The user must be able to read the hoist's rated load, 750 kg, on the lever for the life of the tool. The label goes on the lever's flat outer face, between two raised beads.

Take the lever's turning centre as the datum, with y negative toward the grip. The flat between the beads is 45.8 mm wide at y = -56 and narrows evenly to 25.5 mm at y = -117. A selector's hub ends at y = -52.

The lever has four 3.4 mm holes for M3 screws, at (±15.5, -61.5) and (±9.5, -111). Their heads are 5.6 mm across and 2.4 mm high. The selector's blade sweeps over the upper two, 3.5 mm above the lever's face.

Expect sun, rain, and knocks from other tools. 20,000 a year.

Height over the lever decides the thickness. Blade clearance less the screw head leaves 3.5 - 2.4 = 1.1 mm. Sheet of 0.61 mm keeps about 0.5 mm of air under the blade.

The outline follows the beads: a taper 62 mm long, 45 mm wide at the top and 24 mm at the bottom, measured to the sharp corners. This uses nearly all the flat for lettering, and leaves at least 0.4 mm a side to the beads all the way down. With a bottom 25 mm wide, less than 0.1 mm a side would be left at y = -115.5, just above the rounded corners. That is less than pressing and paint can take up, so the plate's edge might ride up on the beads. The plate starts at y = -56, 4 mm from the selector's hub. Corners have 3 mm radii so they don't catch on gloves or lift easily.

The four 3.4 mm holes match the lever's. At least 1.9 mm of metal remains between a hole and the edge. That is three times the sheet's thickness, enough to pierce cleanly.

Aluminium 5052-H32 doesn't rust where the paint gets scratched. The plate is stamped, pierced and blanked flat, then painted off-white as a ground for the text.

Text printed on the paint would be scratched off with it. So "750 kg" stands in the middle, in figures 6 mm high, stamped 0.2 mm deep before painting and filled with black afterwards. The figures can then still be read where the paint has gone. They have 1 mm strokes and leave 0.4 mm of metal under them. The line is 26 mm long, where the plate is over 32 mm wide, and lies below the reach of the selector's blade.

CAD program (FreeCAD, mm):

```python
"""Rating plate."""

import FreeCAD as App
import Part
from FreeCAD import Vector

LABEL_T, LABEL_SIDE = 0.61, [(22.5, -56), (12, -118)]  # at least 0.4 mm a side to the beads
LABEL_CORNER_R = 3
LABEL_SCREWS = [(15.5, -61.5), (-15.5, -61.5), (9.5, -111), (-9.5, -111)]
LABEL_SCREW_D = 3.4

# "750 kg", stamped before painting and filled with black; each outline has its character's left edge first
STAMP_DEPTH, STAMP_Y = 0.2, -90  # the figures stand on STAMP_Y
STAMP = [
    (-13, [(0, 5), (2.9, 5), (0.9, 0), (2, 0), (4, 5), (4, 6), (0, 6)]),  # 7
    (-8, [(0, 0), (4, 0), (4, 3.5), (1, 3.5), (1, 5), (4, 5), (4, 6), (0, 6), (0, 2.5), (3, 2.5), (3, 1), (0, 1)]),  # 5
    (-3, [(0, 0), (4, 0), (4, 6), (0, 6)]),  # 0
    (-3, [(1, 1), (3, 1), (3, 5), (1, 5)]),  # its inside
    (4, [(0, 0), (1, 0), (1, 1.3), (1.5, 1.7), (2.7, 0), (4, 0), (2.2, 2.5), (3.9, 4), (2.5, 4), (1, 2.7), (1, 6), (0, 6)]),  # k
    (9, [(0, 0), (3, 0), (3, -1), (0, -1), (0, -2), (4, -2), (4, 4), (0, 4)]),  # g
    (9, [(1, 1), (3, 1), (3, 3), (1, 3)]),  # its inside
]


def symmetric(side):
    return side + [(-x, y) for x, y in reversed(side)]


def closed_wire(points, z=0):
    return Part.makePolygon([Vector(x, y, z) for x, y in points + points[:1]])


LABEL_OUTLINE = symmetric(LABEL_SIDE)

outlines = [
    closed_wire([(left + x, STAMP_Y + y) for x, y in outline], LABEL_T - STAMP_DEPTH)
    for left, outline in STAMP
]
stamp = Part.makeFace(outlines, "Part::FaceMakerBullseye").extrude(Vector(0, 0, STAMP_DEPTH))

plate = Part.Face(closed_wire(LABEL_OUTLINE)).extrude(Vector(0, 0, LABEL_T))
corners = [edge for edge in plate.Edges if edge.BoundBox.ZLength > LABEL_T / 2]
plate = plate.makeFillet(LABEL_CORNER_R, corners)

for x, y in LABEL_SCREWS:
    plate = plate.cut(Part.makeCylinder(LABEL_SCREW_D / 2, LABEL_T, Vector(x, y, 0)))

result = plate.cut(stamp)
Part.show(result)
```
